A 20 mm wide flight camera sits in a cage made for a wider one, leaving 4 mm between its left side and a 2 mm cage plate. This piece bridges that gap and lets the camera tilt from 0 to 45 degrees, set by hand and held by clamping. The cage plate offers an M2 pivot hole and an arc slot for a second M2 screw, 6.5 mm from the pivot and 75 degrees above the aft direction at no tilt. The camera has two M2 threads, 9.5 mm ahead of the pivot and 4 mm above and below it. The cage plate's front edge leaves the upper one open to a driver at no tilt, and the lower one at full tilt. Both screws in the cage plate are driven from outside. 300 are made a year.

Four millimetres of gap sets the thickness, and phenolic laminate of that size is routed from both faces. M2 threads cut in laminate would strip with repeated adjustment, so the pivot and clamp holes are 3.2 mm, for pressed steel inserts.

The inserts enter from the camera's side, where 5 mm seats, 0.7 mm deep, sink their heads clear of the camera. Tightening a screw pulls the insert's head against the laminate. A 3 mm insert shank then ends 0.3 mm short of the outer face, so the screw clamps laminate against cage plate and not metal against it.

The two camera screws come from the other face. Counterbores 4 mm wide and 1.5 mm deep hide their heads, which would otherwise scrape the cage plate during tilting. The heads must be low ones, at most 1.5 mm high: an M2 socket cap head, 2 mm high, would stand 0.5 mm out. The outline is a rounded four-sided plate just large enough to surround the four holes.

The part in CadQuery (millimetres):

```python
"""Left camera adapter. Tilts on the cage plate by two inserts, headed on the camera's side. Two sunk M2 screws make it one with the camera; the lower is reached at full tilt, the upper at none. Drawn flat, with the pivot at the origin: -x is ahead, +y is up, and z runs from the camera's side out to the cage plate."""

import math
import cadquery as cq

BUMPER_T = 4  # the adapter's thickness
M2_HOLE = 2.2
INSERT_D = 3.2
INSERT_SEAT_D, INSERT_SEAT_DEPTH = 5, 0.7  # keeps the insert's head off the camera
LOCK_R, LOCK_ANGLE = 6.5, 75  # the lock screw, from the pivot, at no tilt; both screws are eased to set the tilt
CAMERA_SCREW = (-9.5, 4)  # from the pivot, and mirrored: a 20 mm digital camera has two M2 a side, 8 apart
CAMERA_HEAD_D, CAMERA_HEAD_DEPTH = 4, 1.5
ADAPTER_EDGE = [(-12.7, -8.7, 3.2), (3, -2.8, 3.6), (6.5, 11, 3.6), (-12.7, 6.7, 3.2)]  # from the pivot, at no tilt


def polar(centre, radius, angle):
    return centre[0] + radius * math.cos(math.radians(angle)), centre[1] + radius * math.sin(math.radians(angle))


def pair(*places):
    """Each place and its mirror about the x axis."""
    return [(x, side * y) for x, y in places for side in (1, -1)]


ADAPTER_INSERTS = [(0, 0), polar((0, 0), LOCK_R, LOCK_ANGLE)]

adapter = cq.Workplane("XY").polyline([corner[:2] for corner in ADAPTER_EDGE]).close().extrude(BUMPER_T)
for x, y, radius in ADAPTER_EDGE:
    adapter = adapter.edges(cq.selectors.NearestToPointSelector((x, y, BUMPER_T / 2))).fillet(radius)

adapter = (
    adapter.copyWorkplane(cq.Workplane("XY"))
    .pushPoints(ADAPTER_INSERTS)
    .circle(INSERT_D / 2)
    .cutBlind(BUMPER_T)
    .copyWorkplane(cq.Workplane("XY"))
    .pushPoints(ADAPTER_INSERTS)
    .circle(INSERT_SEAT_D / 2)
    .cutBlind(INSERT_SEAT_DEPTH)
    .copyWorkplane(cq.Workplane("XY", origin=(0, 0, BUMPER_T)))
    .pushPoints(pair(CAMERA_SCREW))
    .cboreHole(M2_HOLE, CAMERA_HEAD_D, CAMERA_HEAD_DEPTH)
)

result = adapter
```
